Where the rod of a 20 mm air cylinder leaves the pressure room, this part guides it, seals it and ends the piston's stroke. It is fitted from below into a 19 mm bore, 2.7 mm deep, that ends under a housing wall (z 0) with a 7.3 mm hole; the rod is 6.97 mm, and the seals are a 7 × 10 × 2.2 mm lip seal and a 17 × 1 mm O-ring. A closing spring of 15.3 mm inside and 18.5 mm outside diameter pushes up against it at z −2.7 with 46 to 82 N, and the piston must stop at z −17.4 with 170 N, or 1,700 N when an outside load forces it. Copper alloys and PTFE are barred, air reaches 8 bar, temperatures run from 5 to 60 °C, and 800 are made a year.

With bronze and PTFE ruled out, I turn the bush from acetal, which slides well on a ground rod. Press seat, bore and both seal seats come from one chucking, so they run true to each other.

The flange is 19.05 mm for a light press; air and spring hold it up against the wall anyway. The lip seal drops into an open seat, 2.5 mm deep, that the wall shuts, so no inside groove has to be cut. This seat takes up nearly the whole flange, so the press fit squeezes round the seal and not round the sliding bore. The O-ring's groove is 0.8 mm deep and squeezes the 1 mm cord.

Below, a 14.9 mm neck guides the spring from inside and gives the rod about 14 mm of bearing. Its end stops the piston: 1,700 N on some 115 mm² is 15 MPa.

The part in CadQuery (millimetres):

```python
"""Rod bush. Its neck guides rod and spring, and stops the piston when the jaws are open. The rod seal drops into an open seat on top, which the housing shuts.
Here z = 0 is the neck's lower end, where the piston stops; the housing wall, z 0 in the brief, is at z = BUSH_L, which is 17.44."""

import math
import cadquery as cq


def sin(degrees):
    return math.sin(math.radians(degrees))


def cos(degrees):
    return math.cos(math.radians(degrees))


LEAD = 0.3  # lead-in chamfer
SEAL_LEAD_ANGLE = 30  # lead-in of a bore that takes a seal, from its wall
PIVOT_X = 18.5
PIVOT_Z = 62
CLIP_Z = 1.5
CLIP_T = 1
BUSH_BORE, BUSH_TOP, BUSH_FLANGE = 19, 46.7, 2.7
SWING = 90
PAST = 1.5  # the jaws close so far past parallel, so that undersize work takes the piston's force and not the cap
TRACK_SLOPE = 74
TRACK_OFFSET = 3.5
PIN_X = 12
ROD_BORE = 7.06
PISTON_H = 9
BUSH_D = 19.05
STATIC_GROOVE_W = 1.3
STATIC_GROOVE_DEPTH = 0.8
ROD_SEAL_OD = 10
ROD_SEAL_GROOVE = 2.5
CAP_H = 2.7
CAP_DISH = 1.6
SPIGOT_D = 14.9  # piston and bush guide the spring from inside only, so that it is free to swell
CAP_Z = CLIP_Z + CLIP_T
PISTON_STOP_Z = CAP_Z + CAP_H - CAP_DISH
SEAL_SLOPE = math.tan(math.radians(SEAL_LEAD_ANGLE))
SEAL_LEAD = LEAD / SEAL_SLOPE


def roller_z(opening):
    """Height of the rollers, with the jaws open by that angle."""
    slope = TRACK_SLOPE - opening
    return PIVOT_Z + (TRACK_OFFSET - (PIVOT_X - PIN_X) * sin(slope)) / cos(slope)


PIN_Z = roller_z(0)
STROKE, OVERTRAVEL = roller_z(SWING) - PIN_Z, PIN_Z - roller_z(-PAST)
PISTON_Z = PISTON_STOP_Z + OVERTRAVEL
BUSH_Z = PISTON_Z + PISTON_H + STROKE
BUSH_L = BUSH_TOP - BUSH_Z

r, neck, bore, seat = BUSH_D / 2, SPIGOT_D / 2, ROD_BORE / 2, ROD_SEAL_OD / 2
flange, floor = BUSH_L - BUSH_FLANGE, BUSH_L - ROD_SEAL_GROOVE
groove, root = flange + (BUSH_FLANGE - STATIC_GROOVE_W) / 2, BUSH_BORE / 2 - STATIC_GROOVE_DEPTH
bush = (
    cq.Workplane("XZ")
    .polyline([
        (bore + LEAD, 0), (neck - LEAD, 0), (neck, SEAL_LEAD), (neck, flange), (r, flange),
        (r, groove), (root, groove), (root, groove + STATIC_GROOVE_W), (r, groove + STATIC_GROOVE_W),
        (r, BUSH_L - LEAD), (r - LEAD, BUSH_L), (seat + LEAD, BUSH_L), (seat, BUSH_L - SEAL_LEAD),
        (seat, floor), (bore + LEAD, floor), (bore, floor - LEAD), (bore, LEAD),
    ])
    .close()
    .revolve(360, (0, 0, 0), (0, 1, 0))
)

result = bush
```
